A toy racing car that also flies has a black polypropylene body, and on its left side pod it needs a white roof panel that reads as the top of an air intake and hides a weight-saving window of 10.5 x 6.8 mm; 200,000 are needed a year. Measured from the car's datum on the centre line at floor level, the panel sits on a flat shelf 31.5 mm up, with two 2 mm holes through 1.6 mm of plastic, 20.5 mm outboard and 3 and 19 mm ahead; the window is centred 11 mm ahead and 20.3 mm outboard. The cockpit wall reaches 12.5 mm outboard, the nose 12.9 mm from 23 mm ahead onward, and the engine cover 13.2 mm from 2.2 mm behind the datum backward; a raised bead starts 26.2 mm outboard, the body behind begins 3.7 mm behind the datum, and the shelf's curved front edge lies 24 to 28 mm ahead where it leaves the nose. It carries no load but must stay on in a crash, and every gram counts.

White polypropylene gives the colour without paint, and is light and tough. It glues badly, so the panel is held by two moulded pegs of 1.8 mm, which pass the 2 mm holes and are heat-staked to heads 3 mm across and 0.9 mm high under the shelf.

The panel is only a roof and an outer side, 0.75 mm thick. Its front stays open, which makes the intake's mouth, and follows the shelf's curved edge, except toward the inner corner, where the roof runs out to 3 mm ahead of it. The inner side needs no wall, because the cockpit stands close beside it. The rear end stops 0.3 to 0.4 mm short of the body behind.

The outer side leans 4 degrees and stays just inside the bead. The roof rises to about 6.2 mm above the shelf. The lower edge is set 0.05 mm above the shelf, so that the panel does not rock on a high spot. It is injection moulded, with the core rising inside it.

CAD program (CadQuery, mm):

```python
"""Pod cover left."""

import math
import cadquery as cq

WALL = 0.75
DRAFT = 1.5
SEAM = 0.05  # air under a trim panel
PEG_D = 1.8
PEG_L = 1.6
HEAD_D = 3
HEAD_H = 0.9
BASE = 9  # height at which a loft starts unless told; this panel's lofts start at 28
SHELF_Z, POD_SPLIT = 31.5, 3.7
POD_COVER = [(-33, 25, 36.2, 2.2, 2.6, 1.6, 4), (-24, 25.4, 37.2, 2.2, 2.6, 2, 4), (-11, 25.8, 38.2, 2, 2.6, 2.4, 4), (5, 25.1, 38, 1.8, 2.6, 2.4, 4)]
POD_COVER_PLAN = [(POD_SPLIT - 0.4, 13.7), (-4, 13.7), (-4, 12.7), (-30, 13.7), [(-26.8, 16), (-24.9, 20), (-24.4, 24)], (-24.3, 28), (POD_SPLIT - 0.4, 28)]
POD_PEGS = [(-19, 20.5), (-3, 20.5)]


def tan(degrees):
    return math.tan(math.radians(degrees))


def between(points, x):
    """The height at x of a line through (x, height) points."""
    (x0, z0), (x1, z1) = next((a, b) for a, b in zip(points, points[1:]) if x <= b[0] or b is points[-1])
    return z0 + (z1 - z0) * (x - x0) / (x1 - x0)


def eased(rows, count):
    """Rows at even steps, on curves that pass through the given ones and never overshoot them."""
    steps = [math.dist(a[:3], b[:3]) for a, b in zip(rows, rows[1:])]
    rates = [[(v - u) / h for u, v in zip(a, b)] for a, b, h in zip(rows, rows[1:], steps)]
    slopes = [rates[0], *([2 * p * q / (p + q) if p * q > 0 else 0 for p, q in zip(a, b)] for a, b in zip(rates, rates[1:])), rates[-1]]
    out = []
    for i in range(count):
        s, k = i * sum(steps) / (count - 1), 0
        while k < len(steps) - 1 and s > steps[k]:
            s, k = s - steps[k], k + 1
        t, h = s / steps[k], steps[k]
        out.append([(1 + 2 * t) * (1 - t) ** 2 * a + t * (1 - t) ** 2 * h * p + t * t * (3 - 2 * t) * b + t * t * (t - 1) * h * q
                    for a, b, p, q in zip(rows[k], rows[k + 1], slopes[k], slopes[k + 1])])
    return out


def arch(x, half, top, crown, across, down, lean, base):
    """A section across x: leaning sides, round shoulders and a crowned top."""
    f, shoulder = 1 - across / half, top - crown
    apex = (top - f * shoulder / 2) / (1 - f / 2)
    right = [(half + tan(lean) * (shoulder - base), base), (half + tan(lean) * down, shoulder - down), (half, shoulder), (half - across, apex - f * (apex - shoulder))]
    a, b = ([cq.Vector(x, s * y, z) for y, z in right] for s in (1, -1))
    return cq.Wire.assembleEdges([
        cq.Edge.makeLine(a[0], a[1]),
        cq.Edge.makeBezier(a[1:]),
        cq.Edge.makeBezier([a[3], cq.Vector(x, 0, apex), b[3]]),
        cq.Edge.makeBezier(b[:0:-1]),
        cq.Edge.makeLine(b[1], b[0]),
        cq.Edge.makeLine(b[0], a[0]),
    ])


def hull(rows, t=0.0, count=9, base=BASE):
    """A smooth body along x through arches; t gives the body that lies so far inside it."""
    rows, sections = eased(rows, count), []
    for k, (x, half, top, crown, across, down, lean) in enumerate(rows):
        a, b = rows[max(k - 1, 0)], rows[min(k + 1, count - 1)]
        wide, high = (min(math.hypot(1, (b[i] - a[i]) / (b[0] - a[0])), 1.4) for i in (1, 2))
        half += t * (high * tan(lean) - wide * math.hypot(1, tan(lean)))
        sections.append(arch(x, half, top - t * high, crown, min(max(across - 0.6 * t, 0.3), 0.8 * half), max(down - 0.6 * t, 0.3), lean, base - t))
    return cq.Workplane(obj=cq.Solid.makeLoft(sections))


def moved_in(points, by):
    """The points of a closed outline, moved inward by one distance."""
    n = len(points)
    hand = math.copysign(1, sum(p[0] * q[1] - p[1] * q[0] for p, q in zip(points, points[1:] + points[:1])))
    out = []
    for k in range(n):
        p = cq.Vector(*points[k])
        a, b = (p - cq.Vector(*points[k - 1])).normalized(), (cq.Vector(*points[(k + 1) % n]) - p).normalized()
        q = p + cq.Vector(-a.y - b.y, a.x + b.x) * (hand * by / (1 + a.dot(b)))
        out.append((q.x, q.y))
    return out


def outline(path, z, inset=0.0):
    """A closed wire at height z. In path a pair is a corner, and a list holds the points of a curve between two corners."""
    flat = [(p, isinstance(item, tuple)) for item in path for p in (item if isinstance(item, list) else [item])]
    points = [cq.Vector(x, y, z) for x, y in moved_in([p for p, _ in flat], inset)]
    corners = [k for k, (_, corner) in enumerate(flat) if corner] + [len(flat)]
    runs = [(points + points[:1])[i:j + 1] for i, j in zip(corners, corners[1:])]
    return cq.Wire.assembleEdges([cq.Edge.makeSpline(run) if len(run) > 2 else cq.Edge.makeLine(*run) for run in runs])


def block(path, z0, z1, inset=0.0, draft=DRAFT):
    """The plan outline holds at z1, and spreads by the draft toward z0, which may lie above or below."""
    wires = [outline(path, z0, inset - abs(z1 - z0) * tan(draft)), outline(path, z1, inset)]
    return cq.Workplane(obj=cq.Solid.makeLoft(wires, True))


def peg(x, y, seat, top, staked):
    """A trim peg down through the shell. Its head is staked against the seat; before that, it is a stud of the same volume."""
    r, rim, crown = PEG_D / 2, HEAD_D / 2, HEAD_D / 2 - 0.4
    stud = HEAD_H * (rim * rim + rim * crown + crown * crown) / (3 * r * r)
    end = [(0, seat - HEAD_H), (crown, seat - HEAD_H), (rim, seat), (r, seat)] if staked else [(0, seat - stud), (r - 0.15, seat - stud), (r, seat - stud + 0.3)]
    waist = min(seat + PEG_L + 0.4, top - 0.5)
    return (
        cq.Workplane("XZ", origin=(x, y, 0))
        .polyline([*end, (r, waist), (r + (top - waist) * tan(1), top), (0, top)])
        .close()
        .revolve(360, (0, 0, 0), (0, 1, 0))
    )


def make_pod_cover_right(staked=True):
    part = (
        hull(POD_COVER, 0, 6, 28)
        .cut(hull(POD_COVER, WALL, 6, 28))
        .intersect(block(POD_COVER_PLAN, SHELF_Z + SEAM, 40, 0.1, 0.7))
    )
    for x, y in POD_PEGS:
        part = part.union(peg(x, y, SHELF_Z - PEG_L, between([(r[0], r[2]) for r in POD_COVER], x) - 1.85, staked))
    return part


staked = True

result = make_pod_cover_right(staked).mirror("XZ")
```
